This part presses one face of a transformer's upper yoke, holds the coils down and takes the crane slings when core and coils are lifted out. Two per unit, 800 a year.

Datum: middle of the yoke's lower edge, on the clamping face. The yoke is 382 mm long and 70 mm high.
- M8 clamp bolts: ±78 mm at height 79, just above the yoke; ±201 mm at height 20, beside its ends.
- M8 bolts of vertical tie straps: ±156 mm at height 83. These joints also earth the part.
- Wedges 40 mm wide press up against its lower edge at ±56.5, ±99.5 and ±212.5 mm.
- Slings: 22 mm holes near the ends, 650 N each, which is twice the weight.

It must pass upward between case flanges 497.5 mm apart. It is dipped and baked with the coils.

Between its bolts, a flat bar would bow away from the yoke and let the sheets hum. I fold a 25 mm flange outward along the top. That flange alone has 4 × 25³ / 12 = 5,200 mm⁴ against sideways bending, where the flat web has 106 × 4³ / 12 = 565 mm⁴.

The part is 4 mm S235, laser cut and folded to an angle. The 106 mm web covers the yoke and leaves room around it for bolts and slings, so no hole is needed in the core steel. Its lower edge is straight, as the seat for all six wedges.

At 488 mm long it reaches past the outermost wedges, at 232.5 mm, and clears the case flanges by 4.75 mm a side. The sling holes sit at ±218 mm, height 72. Shear above each is 650 / (2 × 4 × 23) = 3.5 MPa.

It is painted, with the tie strap seats left bare for earthing.

CAD program (OpenSCAD, mm):

```openscad
// Upper clamp.

$fn = 96;

CORNER_R = 3;
STEEL_T = 4;  // sheet thickness
LEG_W = 70;
LEG_PITCH = 156;
WINDOW_H = 250;
CORE_Z = 485;  // middle of core and coils
CORE_W = 2 * LEG_PITCH + LEG_W;
YOKE_Z = (WINDOW_H + LEG_W) / 2;  // from the middle
SLEEVE_D = 18;
YOKE_BOLT_X = LEG_PITCH / 2;
YOKE_BOLT_Z = YOKE_Z + (LEG_W + SLEEVE_D) / 2;
END_BOLT_X = CORE_W / 2 + 10;
END_BOLT_Z = WINDOW_H / 2 + 20;
CLAMP_LENGTH = 488;
UPPER_CLAMP_H = 106;
UPPER_CLAMP_FLANGE = 25;
SLING_D = 22;
SLING_X = 218;
SLING_Z = 72;
TIE_BOLT_Z = 693;
UPPER_CLAMP_Z = CORE_Z + WINDOW_H / 2;
CLEAR_M8 = 9;

eps = 0.01;

function arc(centre, r, from, to, steps = 24) =
    [for (i = [0:steps])
        let (a = from + (to - from) * i / steps)
        centre + r * [cos(a), sin(a)]];

// Section of the bent sheet: web up, flange to -x.
module strip(h, flange, t) {
    bend = [-2 * t, h - 2 * t];
    polygon(concat(
        [[0, 0]],
        arc(bend, 2 * t, 0, 90),
        [[-flange, h], [-flange, h - t]],
        arc(bend, t, 90, 0),
        [[-t, 0]]
    ));
}

// Outline of a plate with its two free corners rounded, at y = 0.
module free_corners(depth) {
    hull() {
        for (s = [-1, 1])
            translate([s * (CLAMP_LENGTH / 2 - CORNER_R), CORNER_R])
                circle(CORNER_R);
        translate([-CLAMP_LENGTH / 2, CORNER_R])
            square([CLAMP_LENGTH, depth]);
    }
}

// The holes for yoke bolts, end bolts and tie straps.
module clamp_holes() {
    bolts = [
        [YOKE_BOLT_X, CORE_Z + YOKE_BOLT_Z],
        [END_BOLT_X, CORE_Z + END_BOLT_Z],
        [LEG_PITCH, TIE_BOLT_Z]
    ];
    for (bolt = bolts, s = [-1, 1])
        translate([s * bolt[0], bolt[1] - UPPER_CLAMP_Z])
            circle(d = CLEAR_M8);
}

module sling_holes() {
    for (s = [-1, 1])
        translate([s * SLING_X, SLING_Z])
            circle(d = SLING_D);
}

// Origin at the middle of the lower inner edge; the flange points to -y.
module upper_clamp() {
    difference() {
        intersection() {
            rotate([90, 0, 90])
                linear_extrude(CLAMP_LENGTH + 2, center = true)
                    strip(UPPER_CLAMP_H, UPPER_CLAMP_FLANGE, STEEL_T);
            // web corners
            translate([0, 1, 0])
                rotate([90, 0, 0])
                    linear_extrude(UPPER_CLAMP_FLANGE + 2)
                        free_corners(UPPER_CLAMP_H);
            // flange corners
            translate([0, -UPPER_CLAMP_FLANGE, -1])
                linear_extrude(UPPER_CLAMP_H + 2)
                    free_corners(UPPER_CLAMP_FLANGE);
        }
        translate([0, eps, 0])
            rotate([90, 0, 0])
                linear_extrude(STEEL_T + 2 * eps) {
                    clamp_holes();
                    sling_holes();
                }
    }
}

upper_clamp();
```
